A small robot's base has a hatch in its floor, through which a hand reaches the motor plugs before the robot is bolted to its table. This part shuts the hatch.
- Datum: centre of the hatch, on the seat, which faces down.
- Hatch: 120 × 66 mm, corners R12.
- The seat lies in a recess of 138.6 × 84.6 mm, corners R8.
- Four M3 threads in the seat, at (±65, 0) and (0, ±38).
- The table top is 3.5 mm below the seat. Nothing, screw heads included, may touch it.
- Keeps dirt and fingers out; carries no load. Dry indoor air.
- 600 a year.

The only tight dimension is the 3.5 mm down to the table. An M3 button head is 1.65 mm high, so a 1.5 mm sheet leaves 0.35 mm free. A 2 mm sheet would put the heads on the table. With no load to carry, 1.5 mm of mild steel is stiff enough.

The outline is 138 × 84 mm with R8 corners, 0.3 mm clear of the recess on each side, and it overlaps the hatch by 9 mm all round. The four holes are 3.4 mm, which takes up the scatter of the threads in the casting. Their centres are 4 mm from the plate's edge, leaving 2.3 mm of metal.

The part is one flat laser-cut blank with no bends, countersinks or second set-up. Zinc plating keeps it from rusting on the underside, where nobody looks.

The model, in OpenSCAD:

```openscad
// Floor plate.

$fn = 96;

CLEAR_3 = 3.4;

FLOOR_PLATE = [138, 84];
FLOOR_CORNER = 8;
FLOOR_T = 1.5;
FLOOR_SCREWS = [[-65, 0], [65, 0], [0, 38], [0, -38]];

module plate_flat(size, screws, corner = 4) {
    difference() {
        offset(r = corner)
            square([size.x - 2 * corner, size.y - 2 * corner], center = true);
        for (p = screws)
            translate(p)
                circle(d = CLEAR_3);
    }
}

module floor_plate_flat() {
    plate_flat(FLOOR_PLATE, FLOOR_SCREWS, FLOOR_CORNER);
}

linear_extrude(height = FLOOR_T)
    floor_plate_flat();
```
